Closes the front of a bench instrument round its working chamber, and carries the screen. Heights are from the bench, widths from the middle, depths from the front plane.

- It stands between the base's top at 36 mm and the roof's underside at 432.
- Side panels: outer faces at ±168.5, starting 5 behind the front plane. Behind them, posts have M3 threads at depth 11.35 and heights 114, 234 and 354.
- A tray 302 wide slides out through the front with its carriage, from height 53 to 138, with tubes from 48 to 168. Chamber walls are 306.7 apart; the chamber's ceiling is at 367.
- Screen unit, about 0.4 kg: centred at height 401. An 84 x 46 housing passes backward, and four M3 screws enter from behind at ±70, heights 378 and 422.
- Solvent splashes; fingers press the screen.
- 150 a year.

The tray and the operator's hands need the chamber's full width, so what remains is an arch. It is laser-cut from 1.52 mm 5052 aluminium, folded and powder-coated.

The opening is 307 mm wide, level with the chamber walls, which leaves 2.5 mm on each side of the tray. It runs out at the bottom, so there is no sill in the tray's way. Its top at 366 hides the ceiling's edge, and its corners have a 14 mm radius.

That leaves legs only 17 mm wide. Flanges 21 mm deep stiffen them and lap over the side panels, where the post screws pass at 11.35. The inner bend radius of 3 mm ends 4.5 mm behind the front, just short of the panels' edges at 5.

The strip above the opening is 65.5 mm high and carries the screen. Its 86 x 48 mm window clears the housing by 1 mm all round, and four 3.4 mm holes take the screws.

The frame needs room for its own coat. At 340 mm outside, its flanges are 336.96 mm apart, just the width over the side panels, and a height of 396 mm just fills the space from base to roof; 0.1 mm of powder on each face makes that 0.2 mm too tight both ways, before any error in the folds. So the frame is folded 1 mm wider, to 341 mm outside, and cut 395 mm high, from 36.5 to 431.5. Once coated, it has 0.4 mm to spare at each side panel, over the base and under the roof. The post screws draw the flanges in, and the legs with them, so that 2.1 of the 2.5 mm beside the tray remain.

The model, in FreeCAD:

```python
"""Front frame."""

import FreeCAD as App
import Part
from FreeCAD import Vector

FRAME_T = 1.52
CLEAR = {3: 3.4, 4: 4.5, 5: 5.5}
WIDTH = 340
DEPTH = 315
BASE_Z = 36
ROOF_Z = 432
FRAME_R, FRAME_LAP = 3, 21
FRAME_PLAY = 0.5  # at each side panel, over the base and under the roof: room for the powder coat and for errors in the folds
OPENING_W, OPENING_Z, OPENING_R = 307, 366, 14
POST, POST_INSET = 12.7, 5
POST_YS = (POST_INSET + POST / 2, DEPTH - POST_INSET - POST / 2)
POST_SCREW_ZS = (114, 234, 354)
SCREEN_Z = 401
SCREEN_BOX_W = 84
SCREEN_BOX_H = 46
BEZEL_SCREWS = [(x, z) for x in (-70, 70) for z in (378, 422)]
RIGHT = Vector(1, 0, 0)
FRONT = Vector(0, -1, 0)


def about(size):
    return -size / 2, size / 2


def rounded(xs, zs, r, depth):
    """A block with rounded corners, from the front face back along y."""
    block = Part.makeBox(xs[1] - xs[0], depth, zs[1] - zs[0], Vector(xs[0], 0, zs[0]))
    corners = [e for e in block.Edges if abs(e.Vertexes[0].Y - e.Vertexes[1].Y) > depth / 2]
    return block.makeFillet(r, corners)


def holes(points, out, d, depth):
    """Holes in a face that looks along out."""
    return [Part.makeCylinder(d / 2, depth, p, -out) for p in points]


def bent(xs, ys, zs, r):
    """A block whose two upright edges at the low y are rounded."""
    block = Part.makeBox(xs[1] - xs[0], ys[1] - ys[0], zs[1] - zs[0], Vector(xs[0], ys[0], zs[0]))
    bends = [
        e for e in block.Edges
        if abs(e.CenterOfMass.y - ys[0]) < 0.001 and abs(e.Vertexes[0].Z - e.Vertexes[1].Z) > 1
    ]
    return block.makeFillet(r, bends)


def channel(width, t, leg, r, zs):
    """A U of bent sheet whose web lies on y = 0; r is the inner radius of the bends."""
    outside = bent(about(width), (0, leg), zs, r + t)
    inside = bent(about(width - 2 * t), (t, leg), zs, r)
    return outside.cut(inside)


def wrapped_panel():
    """A panel across the cabinet whose flanges lap over the side panels, toward +y."""
    width, low, high = WIDTH + 2 * FRAME_PLAY, BASE_Z + FRAME_PLAY, ROOF_Z - FRAME_PLAY
    panel = channel(width, FRAME_T, FRAME_LAP, FRAME_R, (low, high))
    return panel.cut(holes([Vector(width / 2, POST_YS[0], z) for z in POST_SCREW_ZS], RIGHT, CLEAR[3], width))


frame = wrapped_panel()
frame = frame.cut(rounded(about(OPENING_W), (0, OPENING_Z), OPENING_R, FRAME_T))
frame = frame.cut(rounded(about(SCREEN_BOX_W + 2), [SCREEN_Z + z for z in about(SCREEN_BOX_H + 2)], 2, FRAME_T))
frame = frame.cut(holes([Vector(x, 0, z) for x, z in BEZEL_SCREWS], FRONT, CLEAR[3], FRAME_T))

result = frame.removeSplitter()
Part.show(result)
```
